On top of a robot's column is a round machined pad, 100 mm in diameter, with an M20 thread in its centre that takes an eyebolt whenever the robot is craned to another site. Between moves this part covers the thread against dirt and direct spray; two M6 threads, 12 mm deep, lie opposite each other on a 60 mm circle about the centre. It carries no load, is taken off and refitted by riggers, and is wanted 500 times a year.

A flat disc does this job. It is laser cut from 3 mm S235 plate, stiff enough to stay flat after rough handling, and painted.

The diameter is 100 mm, the same as the pad, so the machined face is covered to its edge and no rim stands out to be caught by a sling. Two 6.6 mm holes on the 60 mm circle match the M6 threads. They leave almost 17 mm of plate to the rim. The middle has no hole, because the eyebolt goes in only once the cap is off. Being symmetrical, the disc fits either way up and either way round.

The model, in FreeCAD:

```python
"""Hood cap."""

import math
import FreeCAD as App
import Part
from FreeCAD import Vector

CLEARANCE = {3: 3.4, 4: 4.5, 5: 5.5, 6: 6.6, 8: 9, 10: 11, 12: 13.5, 16: 17.5, 20: 22, 24: 26}
HOOD_CAP_D = 100
HOOD_CAP_T = 3


def polar(radius, angle):
    return radius * math.cos(math.radians(angle)), radius * math.sin(math.radians(angle))


def bolt_circle(circle, count, start):
    """Evenly spaced spots; the first lies at the start angle from the x direction."""
    step = 360 / count
    return [Vector(*polar(circle / 2, start + k * step), 0) for k in range(count)]


HOOD_CAP_HOLES = bolt_circle(60, 2, 100)


def pierce(shape, spots, d, depth=30):
    """Holes that the laser cuts with the outline."""
    return shape.cut([Part.makeCylinder(d / 2, 2 * depth, spot - Vector(0, 0, depth)) for spot in spots])


part = Part.makeCylinder(HOOD_CAP_D / 2, HOOD_CAP_T)
part = pierce(part, HOOD_CAP_HOLES, CLEARANCE[6])

result = part
Part.show(result)
```
